- Job: first reduction, 22:1, in the thumb drive of a prosthetic hand, and one half of its overload clutch.
- Worm: hardened steel, one start, right-hand, module 0.6, 7.2 mm pitch diameter, 4.8° lead, 20° pressure angle. Its axis crosses 10.22 mm from this part's axis, at the mid-plane.
- Pinion: carries this part on a steel cone, 7.0 mm in diameter at the mid-plane, widening by 0.5 mm per mm toward the pinion's teeth. These begin 2 mm from the mid-plane.
- A disc spring, 12.5 mm outside, presses it onto the cone with 510 N. It must slip at about 1 N m without seizing.
- The motor gives it 0.63 N m at most.
- Greased, slow, often stalled.
- Quantity: 100 a year.

A wheel that slides on a hardened worm and must also slip on a steel cone wants phosphor bronze: it wears kindly and doesn't seize.

The teeth see 0.63 N m / 6.6 mm = 95 N from the motor, and 150 N when the clutch slips. Straight teeth would touch the worm at a point, so the rim has a throat and the flanks are hollowed to wrap it. They are hobbed straight through first, then finished by a hob of the worm's own size, fed in radially. 0.12 mm of backlash keeps them from binding.

The face is 3.6 mm wide. That leaves 0.2 mm to the pinion's teeth, so the spring seats the wheel on the cone and not on a shoulder. The tapered bore matches the cone; at its wide end 1.9 mm of bronze remain under the teeth. With a friction of 0.11, the cone slips at 510 N × 3.5 mm × 0.11 / sin 14° = 0.8 N m, and the spring's rubbing on its nut adds the other 0.2 N m.

The part in CadQuery (millimetres):

```python
"""Thumb worm wheel."""

import math
import cadquery as cq

FIT = 0.2  # by which the cut of the tooth gaps is longer than the face is wide, half at each end
PRESSURE, WHEEL_BACKLASH = 20, 0.12  # off the teeth of the wheel
WORM_MODULE = 0.6
WORM_D = 7.2
WHEEL_TEETH = 22
WHEEL_D = 14.7
WHEEL_W = 3.6
CONE_D = 7
CONE_TAPER = 0.5


def sin(degrees):
    return math.sin(math.radians(degrees))


def cos(degrees):
    return math.cos(math.radians(degrees))


def tan(degrees):
    return math.tan(math.radians(degrees))


HELIX = math.degrees(math.asin(WORM_MODULE / WORM_D))
WORM_CENTRES = (WORM_D + WHEEL_TEETH * WORM_MODULE / cos(HELIX)) / 2


def tooth_gap(module, teeth, shift, backlash, helix=0, rise=0):
    """The gap that follows a gear's tooth on +x. A worm wheel's flanks rise round the worm."""
    pitch = teeth * module / cos(helix) / 2
    base, root, middle = pitch * cos(PRESSURE), pitch + (shift - 1.25) * module, pitch + shift * module + rise

    def flank(r, side):
        roll = math.acos(min(1, base / r))
        half = 90 / teeth + math.degrees((backlash / 2 - (middle - pitch) * tan(PRESSURE)) / pitch + math.tan(roll) - roll - tan(PRESSURE)) + PRESSURE
        return r * cos(half), side * r * sin(half)

    inner, outer = max(base, middle - module), middle + 1.15 * module
    gap = (
        cq.Workplane("XY")
        .moveTo(*flank(inner, -1))
        .threePointArc(flank(middle, -1), flank(outer, -1))
        .threePointArc((outer, 0), flank(outer, 1))
        .threePointArc(flank(middle, 1), flank(inner, 1))
        .lineTo(*flank(root, 1))
        .lineTo(*flank(root, -1))
        .close()
    )
    return gap.val().rotate(cq.Vector(0, 0, 0), cq.Vector(0, 0, 1), 180 / teeth)


def all_round(shape, count):
    return [shape.rotate(cq.Vector(0, 0, 0), cq.Vector(0, 0, 1), k * 360 / count) for k in range(count)]


def cone_r(z):
    return (CONE_D - CONE_TAPER * z) / 2


levels, twist = [k * (WHEEL_W + FIT) / 4 for k in range(-2, 3)], math.degrees(tan(HELIX) / (WORM_CENTRES - WORM_D / 2))
gap = cq.Solid.makeLoft([
    tooth_gap(WORM_MODULE, WHEEL_TEETH, 0, WHEEL_BACKLASH, HELIX, math.hypot(WORM_D / 2, z) - WORM_D / 2)
    .moved(cq.Location(cq.Vector(0, 0, z), cq.Vector(0, 0, 1), twist * z))
    for z in levels
])

low, high = -WHEEL_W / 2, WHEEL_W / 2
throat_r = WORM_D / 2 - WORM_MODULE
throat_z = math.sqrt(throat_r**2 - (WORM_CENTRES - WHEEL_D / 2) ** 2)
wheel = (
    cq.Workplane("XZ")
    .moveTo(cone_r(low), low)
    .lineTo(WHEEL_D / 2, low)
    .lineTo(WHEEL_D / 2, -throat_z)
    .threePointArc((WORM_CENTRES - throat_r, 0), (WHEEL_D / 2, throat_z))  # throat
    .lineTo(WHEEL_D / 2, high)
    .lineTo(cone_r(high), high)
    .close()
    .revolve(360, (0, 0, 0), (0, 1, 0))
)

result = cq.Workplane(obj=wheel.val().cut(*all_round(gap, WHEEL_TEETH))).clean()
```
